- Hollow motor shaft of a robot joint: about 3,000 rpm, reversing constantly, 3.5 N·m at most. 450 a year.
- Positions along the axis, from the joint's front seam:
  - 1 to 14 mm: the reducer's wave generator, bore 30 mm with flats 28 mm apart, bonded.
  - 23.5 to 31 mm: a slim steel sleeve for the oil seal.
  - 32 to 39 mm and 76 to 83 mm: ball bearings with 30 mm bores, pressed on.
  - Up to 71 mm: a rotor ring with a 51 mm bore, 17 or 27 mm long, slid on from the front and bonded.
  - 87 to 107 mm: brake hub and encoder ring, with the same flatted bore.
- An 18 mm tube turns slowly inside. Its bearing, 23 mm outside and 4 mm wide, ends flush with the shaft's rear.

Strength hardly matters: at the thinnest ring, 28 mm outside and 23 mm inside, 3.5 N·m gives about 1.5 MPa. Inertia does matter in a shaft that keeps reversing, so I use aluminium. 7075, hard anodised, resists wear on the flats.

The shaft is turned, 106 mm long, with a 21 mm bore that leaves 1.5 mm round the tube. A 22.99 mm socket at the rear takes the tube's bearing.

The bearing journals are 30.01 mm for a light press. Everything outside them is 29.94 mm, so the bearings slide freely until they reach their seats. Shoulders of 33 mm stop them.

The rotor's seat is 50.97 mm and runs from 42 to 71 mm, long enough for either ring. A 2 mm high collar stops the ring at the rear. Milled flats, 28 mm apart, drive the generator, brake hub and encoder ring without keys, which the thin wall could not take.

The part in build123d (millimetres):

```python
"""Large rotor shaft."""

import math
from dataclasses import dataclass
from build123d import *

LEAD_IN = 0.5
BOARD_T = 1.6
END_RELIEF = 0.06
DIAPHRAGM = 0.3
RING_TRACK = 1.5
RING_HUB = 3


@dataclass(frozen=True)
class JointSize:
    """One size of joint. z runs along its axis from the turning seam to the cap, x along the branch."""

    name: str
    d: float
    length: float
    branch_z: float
    branch_x: float  # the face of the mouth that takes the next link
    blend: float
    cap_depth: tuple  # away from the branch, and at it
    cap_edge: float
    cap_pcd: float
    cap_screw: tuple  # thread, length
    ring_w: float
    wall: float
    cap_wall: float
    ring_seat: float
    mouth: float
    spigot: float
    screw: float
    radial: tuple  # count, distance from the mouth's face, screw length
    hub_screws: tuple  # count, circle, length
    oring: tuple  # bore, cord
    reducer_d: float
    reducer_screws: tuple  # count, circle, length
    spline: tuple  # bore, outside, length
    rollers: tuple  # bore, race, from z, to z
    hat: tuple  # bore of the flexspline's flange, its rear face
    wave_end: float
    bearing: tuple  # bore, outside, width
    seal: tuple  # outside, width
    carrier_end: float
    ledge: tuple  # from z, to z
    case_d: float
    case_wall: tuple  # from z, to z
    motor: tuple  # outside, stator bore, rotor bore, bare rim, end winding
    stack_end: float
    shaft_bore: float
    flats: float
    brake: tuple  # outside, length, screw circle, screw length
    tube: tuple  # outside, wall
    tube_bearing: tuple  # bore, outside, width
    notch: tuple  # through the ledge, for the motor's cores: width, outer radius
    spacer: float
    board: tuple  # outside, centre hole, screw length
    ports: tuple  # the board's sockets: name, angle, and the radius at which the cores leave the plug
    drop_r: float  # where the harness goes down to the branch
    wires: tuple  # harness, one core of the motor's lead

    r = property(lambda j: j.d / 2)
    slope = property(lambda j: (j.cap_depth[0] - j.cap_depth[1]) / j.d)
    seam_z = property(lambda j: j.length - sum(j.cap_depth) / 2)
    small_screw = property(lambda j: j.cap_screw[0])
    front_bearing = property(lambda j: j.carrier_end + 2 - j.bearing[2])
    seal_z = property(lambda j: j.front_bearing - 1.5 - j.seal[1])
    brake_end = property(lambda j: j.case_wall[1] + j.brake[1])
    shaft_end = property(lambda j: j.brake_end + 0.5 + RING_HUB + RING_TRACK)
    pilot_z = property(lambda j: j.rollers[3] + 2 * DIAPHRAGM)
    collar_z = property(lambda j: j.screw + 1)
    board_z = property(lambda j: j.brake_end + 2 + j.spacer)
    board_top = property(lambda j: j.board_z + BOARD_T)
    tube_span = property(lambda j: (-j.spigot, j.shaft_end + RING_TRACK + RING_HUB))
    hub_floor = property(lambda j: -0.76 * j.oring[1])


LARGE = JointSize("Large", d=115, length=139.5, branch_z=69.5, branch_x=74.5, blend=8, cap_depth=(42, 12), cap_edge=3.5, cap_pcd=101, cap_screw=(3, 10), ring_w=13,
                  wall=4, cap_wall=2.4, ring_seat=111, mouth=102, spigot=10, screw=4, radial=(12, 6, 10), hub_screws=(16, 77, 16), oring=(66, 1.5),
                  reducer_d=110, reducer_screws=(12, 102, 40), spline=(63, 85, 10), rollers=(68, 93, 12, 31), hat=(90, 34), wave_end=14,
                  bearing=(30, 42, 7), seal=(40, 5), carrier_end=37, ledge=(42, 54), case_d=91, case_wall=(76, 86),
                  motor=(85, 63, 51, 2.2, 5.5), stack_end=69, shaft_bore=21, flats=28, brake=(80, 16, 70, 20), tube=(18, 1.5), tube_bearing=(17, 23, 4), notch=(12, 53),
                  spacer=10, board=(88, 22, 20), drop_r=54, wires=(5, 1.6),
                  ports=(("branch", 0, 36), ("tube", 52, 19), ("motor", 180, 42), ("brake", 243, 36), ("outlet", 270, 22), ("encoder", 298, 36)))
UP = (Align.CENTER, Align.CENTER, Align.MIN)


def corners(points):
    """A turned outline, (r, z, chamfer, radius of the arc that arrives), with its chamfers worked in: (r, z, radius)."""
    points = [(*p, 0, 0)[:4] for p in points]
    out = []
    for before, (r, z, c, arc), after in zip(points[-1:] + points, points, points[1:] + points[:1]):
        if c:
            out += [(r + c * (q[0] - r) / math.dist(q[:2], (r, z)), z + c * (q[1] - z) / math.dist(q[:2], (r, z)), 0) for q in (before, after)]
        else:
            out.append((r, z, arc))
    return out


def section(points, plane=Plane.XZ):
    way = corners(points)
    with BuildSketch(plane) as sketch:
        with BuildLine():
            for a, b in zip(way[-1:] + way, way):
                RadiusArc(a[:2], b[:2], b[2]) if b[2] else Line(a[:2], b[:2])
        make_face()
    return sketch.sketch


def shaft_outline(j):
    """Rotor shaft: bearing journals, rotor seat and its collar, seat of the wire tube's bearing. Both ends are relieved, so the bearings slide over them"""
    journal, shoulder, seat, hollow = (j.bearing[0] + 0.01) / 2, j.bearing[0] / 2 + 1.5, (j.motor[2] - 0.03) / 2, j.shaft_bore / 2
    front, stop, rear, end = j.carrier_end + 2, j.stack_end + 2, j.case_wall[0] + j.bearing[2], (j.bearing[0] - END_RELIEF) / 2
    socket, floor = (j.tube_bearing[1] - 0.01) / 2, j.shaft_end - j.tube_bearing[2]
    return [(hollow, 1), (end, 1, LEAD_IN), (end, j.front_bearing - 1), (journal, j.front_bearing), (journal, front), (shoulder, front), (shoulder, front + 3), (seat, front + 3, LEAD_IN), (seat, stop),
            (seat + 2, stop), (seat + 2, stop + 2), (shoulder, stop + 2), (shoulder, j.case_wall[0]), (journal, j.case_wall[0]), (journal, rear), (end, rear + 1), (end, j.shaft_end, LEAD_IN),
            (socket, j.shaft_end, 0.3), (socket, floor), (hollow, floor)]


def shaft_flats(j):
    """The two lengths with flats: under the wave generator, and under the brake's hub and the encoder ring."""
    return (1, j.wave_end), (j.case_wall[1] + 1, j.shaft_end)


L = LARGE
j = L

with BuildPart() as shaft:
    revolve(section(shaft_outline(j)), Axis.Z)
    for z0, z1 in shaft_flats(j):
        with Locations([(0, side * (j.flats / 2 + 2), z0) for side in (-1, 1)]):
            Box(j.bearing[0], 4, z1 - z0, align=UP, mode=Mode.SUBTRACT)

result = shaft.part
```
